A child switches a small toy quadcopter on by pressing the toe of its boot-shaped canopy. The button passes that finger's push down to a switch on the circuit board. All parts lie on one vertical axis; heights are from the craft's centre.

- Switch plunger: 3.5 mm across, top at 6.3 mm, travel 0.25 mm, 2.6 N; it springs back by itself.
- Guide in the chassis: bore 4.6 mm, from 6.35 to 8.7 mm.
- Canopy: a tube whose lower end is at 14.0 mm, bore 5.0 mm there, widening upward. The skin lies at about 17 mm and slopes.
- The button goes in from above before the canopy and must not fall out afterwards.
- No build-up of tolerances may hold the switch down.
- It matches the white, glossy canopy.

One turned-looking pin does the whole job: a cap, a flange and a stem, moulded in ABS to match the canopy.

- The cap is 4.6 mm across and ends at 17.6 mm, a little above the skin, so a finger finds it and can press it through its 0.25 mm. Its rim is rounded at 0.6 mm.
- The flange, 6.4 mm across and 1 mm thick, is wider than the canopy's bore and keeps the button in. Its top lies at 13.5 mm, 0.5 mm below the tube. That free lift takes up the tolerances that could otherwise hold the switch down.
- The stem is 4.4 mm across at the flange and narrows by its draft, so it slides in the 4.6 mm guide. It rests on the plunger at 6.3 mm, and the switch lifts it back.
- A bore from below keeps the walls near 1 mm. The mould parts at the flange.

CAD program (FreeCAD, mm):

```python
"""Power button."""

import math
import FreeCAD as App
import Part
from FreeCAD import Vector

DRAFT = 0.7
BUTTON_D = 4.6
BUTTON_TOP = 17.6
BUTTON_SEAT = 14
BUTTON_WALL = 1
BUTTON_LIFT = 0.5  # free lift under the boot, so that no stack of tolerances holds the switch down
FLANGE_TOP = BUTTON_SEAT - BUTTON_LIFT
BOARD_Z = 1.2
BOARD_T = 0.8
BOARD_TOP = BOARD_Z + BOARD_T
SWITCH_H = 4.3


def stud(d, start, end, draft=DRAFT):
    """A round post or core pin, d across at the height start, that narrows toward end."""
    length = abs(end - start)
    base = Vector(0, 0, start)
    direction = Vector(0, 0, 1 if end > start else -1)
    if draft:
        return Part.makeCone(d / 2, d / 2 - length * math.tan(math.radians(draft)), length, base, direction)
    return Part.makeCylinder(d / 2, length, base, direction)


tip = BOARD_TOP + SWITCH_H
button = stud(BUTTON_D, FLANGE_TOP, BUTTON_TOP)
button = button.makeFillet(0.6, [e for e in button.Edges if e.CenterOfMass.z > BUTTON_TOP - 0.01])
button = button.multiFuse([
    stud(BUTTON_D + 1.8, FLANGE_TOP, FLANGE_TOP - BUTTON_WALL, 0),  # flange
    stud(BUTTON_D - 0.2, FLANGE_TOP - BUTTON_WALL, tip),  # stem
]).removeSplitter()
button = button.cut(stud(BUTTON_D - 2 * BUTTON_WALL - 0.2, tip, BUTTON_TOP - BUTTON_WALL))

result = button.removeSplitter()
Part.show(result)
```
